- Carries thumb thrust, up to 13 N, from a knob to a 4 mm push rod, and sets a stroke by screwing through a nut.
- Heights from the end that meets the rod, at the largest setting.
- A digit ring has a hexagonal hole, 6.16 mm across flats, from 1.4 to 4.4 mm. It turns with this part, which slides through it by up to 18 mm.
- Nut: thread 5 × 0.5, 5 mm long, underside at 24 mm. Screw travel is 13.5 mm, plus 0.2 mm to a positive stop at each end.
- Knob: its nose is the upper stop. It seats at 53.5 mm, in a 4.4 mm hole with a flat 1.55 mm off the axis. Its 2 mm floor, a 0.5 mm spring washer and an M2 nut lie above.
- Dial torque about 16 N mm. Steam at 121 °C.
- Yearly need: 20,000.

Hexagon bar, 6 mm across flats, gives the sliding drive for the digit ring without milling. 303 stainless steel is easy to machine and bears steam. The bar is sawn, turned at both ends, and one flat is milled.

The hexagon runs to 23.8 mm. Its shoulder is the lower stop, 0.2 mm short of the nut. The knob's nose must lie 5 + 13.5 + 0.4 = 18.9 mm above it, at 42.7 mm, so the thread ends just below, at 42.4 mm. A 1.5 mm relief at the shoulder lets the nut run right up to it.

Above comes a 4.3 mm seat with a flat 1.5 mm off the axis, which turns the knob. The knob bears on the end face at 53.5 mm, so the 13 N goes into steel as compression, at under 2 MPa on the plastic. The M2 stud only holds the knob on. It is 5 mm long, for floor, washer and nut.

CAD program (OpenSCAD, mm):

```openscad
// Spindle. Its lower end, which meets the rod, stands at z = 141: take 141 off for the brief's heights.

$fn = 96;
eps = 0.01;

SPINDLE_D = 5;
LEAD = 0.5;
TURNS = 27;
OVERRUN = 0.2;  // the spindle's stops lie this far beyond each end of the screw travel
STEM_TOP = 141;
NUT_Z = 165;
STOP_Z = 170;
HEX_TOP = NUT_Z - OVERRUN;  // the hexagon meets the nut's underside just past the largest setting
NOSE_Z = STOP_Z + TURNS * LEAD + OVERRUN;  // the knob's nose lands on the nut's top just past the smallest setting
THREAD_TOP = NOSE_Z - 0.3;
HEX_AF = 6;
SEAT_D = 4.3;
SEAT_FLAT = 1.5;
SEAT_CHAMFER = 0.1;
STUD_D = 2;
STUD_Z = 194.5;
SPINDLE_TOP = 199.5;
RELIEF = 1.5;

// A solid of revolution through [radius, height] points.
module turned(points) {
    rotate_extrude() polygon(points);
}

// Radius and height from the stud's end down into the hexagon, with chamfers and thread reliefs.
function spindle_profile() =
    let (stud = STUD_D / 2, seat = SEAT_D / 2, thread = SPINDLE_D / 2) [
        [stud - 0.3, SPINDLE_TOP],
        [stud, SPINDLE_TOP - 0.3],
        [stud, STUD_Z + RELIEF],
        [stud - 0.25, STUD_Z + RELIEF],
        [stud - 0.25, STUD_Z],
        [seat - SEAT_CHAMFER, STUD_Z],
        [seat, STUD_Z - SEAT_CHAMFER],
        [seat, THREAD_TOP],
        [thread - 0.3, THREAD_TOP],
        [thread, THREAD_TOP - 0.3],
        [thread, HEX_TOP + RELIEF],
        [thread - 0.35, HEX_TOP + RELIEF],
        [thread - 0.35, HEX_TOP - eps]
    ];

module spindle() {
    difference() {
        union() {
            translate([0, 0, STEM_TOP])
                linear_extrude(HEX_TOP - STEM_TOP)
                    circle(r = HEX_AF / 2 / cos(30), $fn = 6);
            turned(concat([[0, SPINDLE_TOP]], spindle_profile(), [[0, HEX_TOP - eps]]));
        }

        // chamfer at the hexagon's lower end
        turned([[2.5 - eps, STEM_TOP - eps], [4, STEM_TOP - eps], [4, STEM_TOP + 1.5]]);

        // flat that the knob drives
        translate([SEAT_FLAT, -3, NOSE_Z + 1])
            cube([3 - SEAT_FLAT, 6, STUD_Z - NOSE_Z - 1 + eps]);
    }
}

spindle();
```
